- Stiffens the long free edge of a helicopter's belly panel, where the left and right panels meet without overlapping.
- Panel: formed ASA, 1.8 mm thick, flat here.
- Datum: the panel's front edge, at the centre seam.
- A fixing lug covers the inside up to 34 mm; the flat ends at a crease at 1,770 mm.
- Cooling holes begin 25 mm from the seam.
- Two cross formers, at 408 and 1,104 mm, have 28 mm openings centred 13 mm from the seam. The next support is at 1,823 mm.
- Load: rotor wash of 180 N/m², on a strip about 150 mm wide.
- No screws may show outside.
- 60 a year.

The free edge spans up to 719 mm between supports. A 150 mm strip of the ASA alone has a bending stiffness of about 0.16 N m². A 12.7 mm square tube of 6061-T6 with a 0.9 mm wall has 65, and sags about 1.4 mm under the wash. It weighs 0.2 kg.

Its width fits between seam and cooling holes: centred 13 mm from the seam, it ends 5.6 mm short of them. It also passes the round openings in the formers.

It is sawn square to 1,715 mm, which keeps it clear of the front lug and the rear crease. It has no holes, as it is bonded to the panel on one flat side. ASA grows several times as much as aluminium when it warms, so the bond must be elastic and needs a hot and cold test on a full-length panel.

CAD program (FreeCAD, mm):

```python
"""Keel stringer. The origin is the tube's middle, 897 mm behind the panel's front edge and 13 mm from the seam; x runs aft."""

import FreeCAD as App
import Part
from FreeCAD import Vector

STRINGER = 12.7
LIGHT_WALL = 0.9
LENGTH = 1715


def rounded_bar(size, radius):
    """A square bar along x about its middle, with its long edges rounded."""
    box = Part.makeBox(LENGTH, size, size, Vector(-LENGTH / 2, -size / 2, -size / 2))
    long_edges = [e for e in box.Edges if e.Length > LENGTH / 2]
    return box.makeFillet(radius, long_edges)


outside = rounded_bar(STRINGER, 1.5 * LIGHT_WALL)
inside = rounded_bar(STRINGER - 2 * LIGHT_WALL, 0.5 * LIGHT_WALL)
tube = outside.cut(inside)

result = tube
Part.show(result)
```
